On top of a pool cleaner's lid, a foam float lies in an open tray. It needs a cover that also gives the hand a hold when the cleaner, about 2.5 kg, is carried.

Datum: the outlet pipe's upright axis, level with the lid's crown; y rearward, z up, in mm.

- The lid is a dome of 925 radius, crowned at y -3. It ends at y 74, and the tray's back stands out behind it.
- The tray's opening: x ±59.6, y 57.4 to 96.6. Its floor is at z -15.1, with 4 mm screw holes from below at x ±53, y 77.
- The float's top is at z -3.1. It pushes upward under water and must not rattle. It is notched clear of the four screws in the tray's floor.
- Two screws in the tray's floor, at x ±9, y 64, must be reached with the cover on.
- The pipe is 54.2 across. A collar of 35 radius round it starts at z 6.3.

Air must leave the tray as it floods. Sun and pool water are constant. Make 30,000 a year.

The collar sets the height: the hood is a low dome that rises to z = 6.0, just under it. It is moulded in ASA for the sun, with a 2.2 mm wall, and its edge follows the lid's dome.

In plan it is about 156 mm wide and runs from ahead of the pipe to behind the tray, with a 55 mm hole for the pipe. Two bosses reach down to the tray's floor and take screws from below, so none show. Two ribs press 1 mm into the float's top and keep it from rising. If they only touched it, a float cut 0.5 mm thin would rattle; with the squeeze, such a float is still pressed by 0.5 mm.

Two 7.4 mm holes stand over the lid's screws. A screwdriver goes in through them, and afterwards they let air out of the tray.

The flanks alone, with four small pips on each side, would fail the carrying hand. They stand only about 5 mm above the lid, a shallow grip. They lean in 7 mm over 19 mm of height, about 20°, so fingers slip off however hard they squeeze, unless friction exceeds 7 / 19 = 0.37; wet plastic may give only 0.3. The pips lean in 10°, and at 0.3 they would need 12.3 / (0.3 cos 10° - sin 10°) = 100 N on each side.

So the hood has a bow handle across the tray, behind the collar, and the pips only steady a second hand. The bow stands over the two bosses, rises to z 52.5 and leaves 95 mm by 35 mm clear for the fingers. A slide in the mould forms that opening and draws out to the rear; it also hollows the bow from behind, to walls of 2 to 3 mm. Slide and mould meet at the grip's lower front edge, which therefore comes out sharp and is scraped smooth. The grip stays behind y 70, so that a screwdriver with a 100 mm blade still passes in front of it to the lid's screws at y 64.

A jerk of 100 N, four times the cleaner's weight, bends the grip to about 7 MPa; ASA yields at about 40. The handle has yet to be tried with wet hands.

The model, in FreeCAD:

```python
"""Hood. Covers the float and has the carrying handle.

The origin lies 3 mm ahead of the pipe's axis and 171.5 mm under the lid's crown.
"""

import math
import FreeCAD as App
import Part
from FreeCAD import Vector

WALL = 2.4
THIN = 2.2  # the hood's wall
DRAFT = 1.0
LEAST_DRAFT = 0.6  # pilot holes
SWIVEL_Y = 3
PILOT = 2.9
BOSS_D = 7.4
LID_Z = 171.5
LID_R = 925
TRAY_Z = 154
FLOAT_T = 12
FLOAT_SQUEEZE = 1  # the ribs press so far into the foam
HOOD_PLAN = [(0, -40), (30, -33), (60, -8), (75, 25), (78, 60), (74, 92), (58, 107), (0, 108)]
HOOD_Z, HOOD_R, HOOD_Y = 177.5, 750, 25
HOOD_GRIP = [(65.4, 2), (69.6, 12), (72.6, 22), (74.7, 32)]  # pips along each flank
HOOD_SCREW, LID_SCREW = (53, 80), (9, 67)
BOW_X, BOW_Y, BOW_Z = 60.8, (73, 91), (168, 224)  # the handle; a screwdriver passes in front of it to the lid's screws
BOW_GAP = (47.9, 211.4)  # half the width, and the top, of the fingers' opening
OUTLET_R = 26
SIDES = (1, -1)


def slope(degrees):
    return math.tan(math.radians(degrees))


def oblong(y, us, vs, r=0.0):
    """A rectangular wire across Y, from (x, z) ranges, with its corners rounded to r."""
    (u0, u1), (v0, v1) = us, vs
    if not r:
        corners = [(u0, v0), (u1, v0), (u1, v1), (u0, v1), (u0, v0)]
        return Part.makePolygon([Vector(u, y, v) for u, v in corners])
    runs = []
    for k, (u, v) in enumerate([(u0 + r, v0 + r), (u1 - r, v0 + r), (u1 - r, v1 - r), (u0 + r, v1 - r)]):
        angles = [math.radians(180 + 90 * k + turn) for turn in (0, 45, 90)]
        runs.append([Vector(u + r * math.cos(a), y, v + r * math.sin(a)) for a in angles])
    edges = []
    for run, following in zip(runs, [*runs[1:], runs[0]]):
        edges.append(Part.Arc(*run).toShape())
        edges.append(Part.LineSegment(run[-1], following[0]).toShape())
    return Part.Wire(edges)


def smooth(z, points):
    """A closed spline with a knot at each point, so that outlines of one family loft evenly."""
    curve = Part.BSplineCurve()
    curve.interpolate(
        Points=[Vector(p.x, p.y, z) for p in points],
        PeriodicFlag=True,
        Parameters=[float(k) for k in range(len(points) + 1)],
    )
    return Part.Wire([curve.toShape()])


def moved_in(ring, by):
    """The points of an anticlockwise ring, moved inward."""
    out = []
    for k, point in enumerate(ring):
        before, after = point - ring[k - 1], ring[(k + 1) % len(ring)] - point
        along = (before.normalize() + after.normalize()).normalize()
        out.append(point + Vector(-along.y * by, along.x * by, 0))
    return out


def block(xs, ys, z, length):
    """A drafted block, up or down from the level z: it narrows away from there."""
    a, b = (xs[1] - xs[0]) / 2, (ys[1] - ys[0]) / 2
    lean = abs(length) * slope(DRAFT)
    wedge = Part.makeWedge(-a, 0, -b, lean - b, lean - a, a, abs(length), b, b - lean, a - lean)
    wedge.Placement = App.Placement(
        Vector(sum(xs) / 2, sum(ys) / 2, z),
        App.Rotation(Vector(1, 0, 0), 90 if length > 0 else -90),
    )
    return wedge


def core(y, us, vs, length, r=0.0, taper=DRAFT):
    """A drafted core that runs toward -Y and narrows on the way."""
    (u0, u1), (v0, v1) = sorted(us), vs
    lean = length * slope(taper)
    tip = oblong(y - length, (u0 + lean, u1 - lean), (v0 + lean, v1 - lean), r - lean if r else 0)
    return Part.makeLoft([oblong(y, (u0, u1), (v0, v1), r), tip], True, True)


def pegs(z, spots, d, length, taper=DRAFT):
    """Round bosses or cored holes, d across at the level z and drafted away from it."""
    tip = d - 2 * abs(length) * slope(taper)
    return [Part.makeCone(d / 2, tip / 2, abs(length), Vector(x, y, z), Vector(0, 0, length)) for x, y in spots]


def dome(top, radius, y=0):
    """All that lies under a shallow spherical crown; the sphere's seam runs to the rear."""
    ball = Part.makeSphere(radius, Vector(0, y, top - radius))
    return ball.rotated(Vector(0, y, 0), Vector(0, 0, 1), 90)


def hood_skin(inset=0.0):
    ring = [Vector(x, y, 0) for x, y in HOOD_PLAN]
    ring += [Vector(-x, y, 0) for x, y in HOOD_PLAN[-2:0:-1]]
    outlines = [smooth(z, moved_in(ring, lean + 1.1 * inset)) for z, lean in ((160, -2), (179, 5))]
    return Part.makeLoft(outlines, True, True).common(dome(HOOD_Z - inset, HOOD_R, HOOD_Y))


# The handle: its opening and hollows widen to the rear, where the mould's slide draws out
(foot, top), (gap_x, gap_z), behind = BOW_Z, BOW_GAP, BOW_Y[1] + 1
bow = block((-BOW_X, BOW_X), BOW_Y, foot, top - foot)
bow = bow.makeFillet(3, [e for e in bow.Edges if e.CenterOfMass.z > foot + 1])
for grow, length, taper in ((0, 22, DRAFT), (2.5, 3, 45)):  # the opening, and a bevel on its rear edge
    bow = bow.cut(core(behind, (-gap_x - grow, gap_x + grow), (foot - 20, gap_z + grow), length, 4 + grow, taper))
for side in SIDES:
    bow = bow.cut(core(behind, (side * (gap_x + 2.4), side * (BOW_X - 3.3)), (foot - 20, top - 2.6), 15.8))
for x in (-48, -23.5, 1, 25.5):
    bow = bow.cut(core(behind, (x, x + 22.5), (gap_z + 2.4, top - 2.6), 15.8))

# The pips' seams face inward and lie buried in the wall
pips = pegs(166, [(-x, y) for x, y in HOOD_GRIP], 5, 4.6, taper=10)
pips += [pip.mirror(Vector(0, 0, 0), Vector(1, 0, 0)) for pip in pips]

spots = [(side * HOOD_SCREW[0], HOOD_SCREW[1]) for side in SIDES]
part = hood_skin().fuse(pips).fuse(bow)
part = part.cut(hood_skin(THIN))
part = part.cut(dome(LID_Z + 0.05, LID_R))
part = part.fuse(pegs(172.3, spots, BOSS_D + 0.3, TRAY_Z + WALL - 172.3))
# Cored holes for thread-forming screws
part = part.cut(pegs(TRAY_Z + WALL, spots, PILOT, 14.5, LEAST_DRAFT))
for x in (-25, 25):
    rib = block((x - 0.9, x + 0.9), (66, 94), HOOD_Z, TRAY_Z + WALL + FLOAT_T - FLOAT_SQUEEZE - HOOD_Z)
    part = part.fuse(rib.common(dome(HOOD_Z - THIN / 2, HOOD_R, HOOD_Y)))
part = part.cut(Part.makeCylinder(OUTLET_R + 1.5, 10, Vector(0, SWIVEL_Y, 170)))
# The lid's screws go in through these holes, which then vent the tray
for side in SIDES:
    part = part.cut(Part.makeCylinder(BOSS_D / 2, 10, Vector(side * LID_SCREW[0], LID_SCREW[1], 170)))

result = part.removeSplitter()
Part.show(result)
```
